- Front end of a servo motor: it holds the fixed bearing and bolts the motor to a machine. Datum: mounting face, z = 0, motor towards +z.
- Machine: 50.8 mm bore, 3 deep; four 10-32 UNF screws on a 66.7 circle at 60°, 150°, 240° and 330°, entering up to 7.5 mm.
- Bearing 35 × 11 mm, front at z = 7, put in from behind. A plate 54 mm across clamps it, with three M3 screws on radius 22. A shaft ring 22 mm across goes on from the front.
- Barrel: front end at z = 9.5, 76.2 outside, bore 73, free to z = 29.
- From behind, on radius 33: four M3 bolts at 40°, 140°, 220° and 320°, tips at z = 21, 1,400 N each; a 3 mm dowel at 280°, from z = 20.
- 13 N m; 170 N across the bearing.
- Oil splashes outside, about 120 °C.
- 1,000 a year.

The bearing has to run true to both barrel and machine. I turn the flange from 6061-T6 bar, with spigot and bearing seat in one chucking. The aluminium also carries heat into the machine.

A lip with a 31 mm opening stops the bearing's outer ring and still passes the shaft ring. The seat is 10.8 deep, so the bearing stands 0.2 proud and the plate clamps it, not the flange.

The spigot is 72.96 across and ends at z = 28. Behind the bearing a 59 mm pocket clears the plate and leaves a 7 mm wall for the bolt threads. The bolts enter 7 mm; the thread runs 10 deep, so a long bolt cannot bottom. A groove 71.5 across takes a 1 mm O-ring, squeezed by a quarter, and lies between the ends of the front and rear holes. The pilot stands 2.5 high, short of the bore's floor.

CAD program (build123d, mm):

```python
"""Front flange."""

import math
from build123d import *

BODY_D = 76.2
FLANGE_RIM = 9.5
EDGE = 0.3
LEAD_IN = 0.5
REGISTER_D = 73  # the barrel's bore, which the spigot enters
SPIGOT_D = REGISTER_D - 0.04
O_GROOVE_D, O_GROOVE_W, O_GROOVE_AT = 71.5, 1.5, 3  # from the shoulder
PILOT_D, PILOT_H = 50.8, 2.5
RECESS_D, RECESS_Z = 40, 5
MOUNT_PCD, MOUNT_ANGLES = 66.7, (60, 150, 240, 330)
MOUNT_THREAD = 4.826
MOUNT_DRILL = 4.1
MOUNT_DEPTH, MOUNT_DRILL_DEPTH = 8, 10.5
FLANGE_L = 28
LIP_D, FLANGE_POCKET_D = 31, 59
RETAINER_SCREW_R, RETAINER_ANGLES = 22, (0, 120, 240)
RETAINER_NIP = 0.2  # the bearing stands this far out of its seat, so that the retainer clamps it
M3 = (3, 0.5, 2.5, 5.5, 3)
TAP_DEPTH, TAP_DRILL_DEPTH = 8, 10
TIE_R = 33
TIE_ANGLES = (40, 140, 220, 320)
TIE_TAP_DEPTH, TIE_DRILL_DEPTH = 10, 12  # full thread runs past the tip of the longest bolt, stretched
DOWEL_D = 3
DOWEL_ANGLE = 280
DOWEL_SEAT = 8
DOWEL_HOLE, DOWEL_DRILL = DOWEL_D - 0.02, DOWEL_D - 0.2
FRONT_BEARING = (15, 35, 11, 21.4)  # 6202
BEARING_GRIP = 0.009  # interference of each pressed ring: k5 on the shaft, J7 in the flange
FRONT_SEAT_D = FRONT_BEARING[1] - BEARING_GRIP
FRONT_BEARING_Z = 7
FRONT_BEARING_END = FRONT_BEARING_Z + FRONT_BEARING[2]


def polar(r, angle, z=0):
    return Vector(r * math.cos(math.radians(angle)), r * math.sin(math.radians(angle)), z)


def disc(d, z0, z1, mode=Mode.ADD):
    with Locations((0, 0, (z0 + z1) / 2)):
        Cylinder(d / 2, abs(z1 - z0), mode=mode)


def bore(d, z0, z1):
    disc(d, z0, z1, Mode.SUBTRACT)


def groove(root_d, outer_d, z0, z1):
    with BuildSketch(Plane.XZ) as section:
        with Locations((root_d / 2, z0)):
            Rectangle((outer_d - root_d) / 2 + 0.1, z1 - z0, align=Align.MIN)
    revolve(section.sketch, Axis.Z, mode=Mode.SUBTRACT)


def rims(builder, *circles):
    """The circular edges about z, each given by its diameter and height."""
    return [e for e in builder.edges().filter_by(GeomType.CIRCLE) for d, z in circles
            if abs(2 * e.radius - d) < 1e-3 and (e.arc_center - Vector(0, 0, z)).length < 1e-3]


def blind_hole(r, angle, z, way, d, drill, depth, drill_depth):
    """Starts at z and runs that way along it: chamfered, tapped or reamed to depth, and drilled on beyond."""
    point = drill / 2 / math.tan(math.radians(59))
    with BuildSketch(Plane(polar(r, angle, z), x_dir=(1, 0, 0), z_dir=(0, -way, 0))) as section:
        Polygon((0, 0), (d / 2 + EDGE, 0), (d / 2, EDGE), (d / 2, depth), (drill / 2, depth),
                (drill / 2, drill_depth), (0, drill_depth + point), align=None)
    revolve(section.sketch, Axis(polar(r, angle), (0, 0, 1)), mode=Mode.SUBTRACT)


def tapped(r, angles, z, way, thread, drill, depth=TAP_DEPTH, drill_depth=TAP_DRILL_DEPTH):
    for angle in angles:
        blind_hole(r, angle, z, way, thread, drill, depth, drill_depth)


def o_ring_groove(shoulder, way):
    groove(O_GROOVE_D, SPIGOT_D, *sorted((shoulder + way * O_GROOVE_AT, shoulder + way * (O_GROOVE_AT + O_GROOVE_W))))


hub = FRONT_BEARING_END - RETAINER_NIP
with BuildPart() as flange:
    disc(BODY_D, 0, FLANGE_RIM)
    disc(PILOT_D, -PILOT_H, 0)
    disc(SPIGOT_D, FLANGE_RIM, FLANGE_L)
    o_ring_groove(FLANGE_RIM, 1)
    bore(RECESS_D, -PILOT_H, RECESS_Z)
    bore(LIP_D, RECESS_Z, FRONT_BEARING_Z)
    bore(FRONT_SEAT_D, FRONT_BEARING_Z, hub)
    bore(FLANGE_POCKET_D, hub, FLANGE_L)
    chamfer(rims(flange, (BODY_D, 0), (PILOT_D, -PILOT_H), (RECESS_D, -PILOT_H), (SPIGOT_D, FLANGE_L), (FRONT_SEAT_D, hub)), LEAD_IN)
    tapped(MOUNT_PCD / 2, MOUNT_ANGLES, 0, 1, MOUNT_THREAD, MOUNT_DRILL, MOUNT_DEPTH, MOUNT_DRILL_DEPTH)
    tapped(TIE_R, TIE_ANGLES, FLANGE_L, -1, M3[0], M3[2], TIE_TAP_DEPTH, TIE_DRILL_DEPTH)
    tapped(RETAINER_SCREW_R, RETAINER_ANGLES, hub, -1, M3[0], M3[2])
    blind_hole(TIE_R, DOWEL_ANGLE, FLANGE_L, -1, DOWEL_HOLE, DOWEL_DRILL, DOWEL_SEAT, TAP_DRILL_DEPTH)

result = flange.part
```
